A toy robot's arm turns on a shoulder hub and must stay where a child leaves it, so this part has to click into the hub's rim and hold it. The rim is of acetal, 20.6 mm across and 7.2 mm wide, with 18 round notches of 1.6 mm radius, 0.6 mm deep; the hub can float 0.2 mm in its bearing. Below it, the body offers two seats whose floors lie 12.2 mm under the hub's axis, from 12.1 to 14.1 mm on either side of the centre line. The seats are 5.2 mm wide and 1.75 mm high, and between them 1.2 mm is free below their floors. The arm with its load asks 0.02 N m, and a child should turn it past the clicks easily, in both directions and for thousands of clicks. It works dry and indoors; 300,000 are needed a year.

Holding and clicking can come from one springy beam, so I need no separate spring or ball. I mould it in acetal, which flexes repeatedly, and gate it at one end so that the melt runs along the spring. Dry on the hub's acetal it wears faster than on another plastic, and may squeak. Still, 10,000 clicks of 3.6 mm are only 36 m: under 13.5 N, at 2 x 10⁻⁴ mm³ per N m, they take 0.1 mm³, or 0.02 mm off a band 1 mm wide on the nose.

The beam is 28 mm long, 5 mm wide and 1.5 mm thick. Over the 24.2 mm between its supports it gives about 13 N/mm (48EI/L³, E = 2.7 GPa). A nose of 1.5 mm radius fits the 1.6 mm notches. It stands 0.45 mm higher than a notch's floor, so the beam still presses after the hub's 0.2 mm float.

With the hub centred, climbing onto the rim bends it 1.05 mm, with 13.5 N. Beside the nose that is 13.5/2 x 10.6 / 1.875 = 38 MPa, well under acetal's yield of about 65. I estimate 0.07 N m of holding torque, to be tested. The ends are rounded by 0.6 mm, and stay loose in their seats so that they can rock.

The model, in CadQuery:

```python
"""Detent leaf, nose up (+z) and long in y. The origin is the middle of the beam, 11.45 mm under the hub's axis."""

import math

import cadquery as cq

FIT = 0.1  # between mouldings that locate each other
HUB_TIP_D = 20.6
CLICK_R, CLICK_DEPTH = 1.6, 0.6
LEAF_L = 28
LEAF_W = 5
LEAF_T = 1.5
LEAF_UNDER = 10.7
LEAF_PRESS = 0.45

nose_r = CLICK_R - FIT
nose = LEAF_UNDER + LEAF_T / 2 - HUB_TIP_D / 2 + CLICK_DEPTH + LEAF_PRESS - nose_r
nose_half = math.sqrt(nose_r**2 - nose**2)  # half the nose's width at mid-beam

beam = cq.Workplane("XY").box(LEAF_W, LEAF_L, LEAF_T).edges("|X").fillet(0.6)
bump = (
    cq.Workplane("YZ")
    .moveTo(-nose_half, 0)
    .threePointArc((0, nose + nose_r), (nose_half, 0))
    .close()
    .extrude(LEAF_W / 2, both=True)
)

result = beam.union(bump)
```
